A weighing deck rests on four small beam load cells. Design the bracket that holds one cell's fixed end on the deck's carrier; we need 600 a year.

The carrier is an upright aluminium wall, 6 mm thick. You may machine it up to 1 mm deep and tap it where you like. Its top edge is the height datum.
- The cell is 12 mm wide and runs along the wall, its middle 7 mm away from it. Two M3 screws, 3 mm either side of that middle, come down through the fixed end and a 1.52 mm pad.
- The pad's underside is 8.74 mm below the datum.
- A sheet floor passes 12 mm below the pad.
- On one side of the machine a motor hood, taller than the pad's level, passes 16 mm from the wall.
- A screw recess in the wall begins 11 mm along from the cell's screws.

The live end, 40 mm along, carries up to 200 N downward. The cell's height must not depend on how the screws are tightened.

The 200 N acts 40 mm along the wall, so the bracket must resist 200 x 0.040 = 8 N m of twist as well as the load. Two M3 screws held by friction could slip and change the cell's height. I therefore let the block's end into the wall by the full 1 mm, where the pocket's edges take the load and set the height.

The block is milled from 6061, 20 mm long and 10 mm high. It stands 14 mm out from the wall, which puts the cell over its middle, and it clears the floor and the hood by 2 mm each. Its corners are R2.5, so an end mill can cut the matching pocket. As drawn, that is 0.06 mm larger each way, which misses the need for a height that doesn't depend on the screws: the cell's height varies by that play, and if the screws slip, the twist turns the block until its upper and lower edges bear at opposite ends. Over their 15 mm of straight length that is a slope of 0.06 / 15 = 0.004, or 0.16 mm in the 40 mm to the live end. Pressing the block down while its screws are tightened wouldn't prevent that turn. The pocket's height must therefore be cut for a light press fit on the block; its length may keep the play.

Two M3 screws, 11 mm apart, pull it into the wall. Their heads lie 3.5 mm deep, out of the way. The cell's two threads run right through from the top, between those screws, which gives the short screws their full engagement.

CAD program (OpenSCAD, mm):

```openscad
// Cell seat. Carries a load cell's fixed end in a pocket of the carrier, which lies toward +x and sets its height.
// The origin is at the block's mid-height under the cell's middle, 7 mm from the wall and 13.74 mm below the wall's top edge.

$fn = 96;
eps = 0.01;

CLEAR = 3.4;
COUNTERBORE = 6;
CELL_SCREW = 3;
CELL_SCREWS = [-3, 3];
SEAT_W = 14;
SEAT_L = 20;
SEAT_H = 10;
SEAT_SCREWS = [-5.5, 5.5];
SEAT_SUNK = 1;
SEAT_R = 2.5;
SEAT_HEAD = 3.5;

module block() {
    translate([-SEAT_W / 2, 0, 0])
        rotate([90, 0, 90])
            linear_extrude(SEAT_W + SEAT_SUNK)
                offset(r = SEAT_R)
                    square([SEAT_L - 2 * SEAT_R, SEAT_H - 2 * SEAT_R], center = true);
}

// A through hole along +z that enters at the origin, with a flat-bottomed recess for the head.
module counterbored(sunk, depth) {
    translate([0, 0, -eps]) {
        cylinder(d = CLEAR, h = depth + 2 * eps);
        cylinder(d = COUNTERBORE, h = sunk + eps);
    }
}

difference() {
    block();

    for (y = SEAT_SCREWS)
        translate([-SEAT_W / 2, y, 0])
            rotate([0, 90, 0])
                counterbored(SEAT_HEAD, SEAT_W + SEAT_SUNK);

    for (x = CELL_SCREWS)
        translate([x, 0, 0])
            cylinder(d = CELL_SCREW, h = SEAT_H + 2 * eps, center = true);
}
```
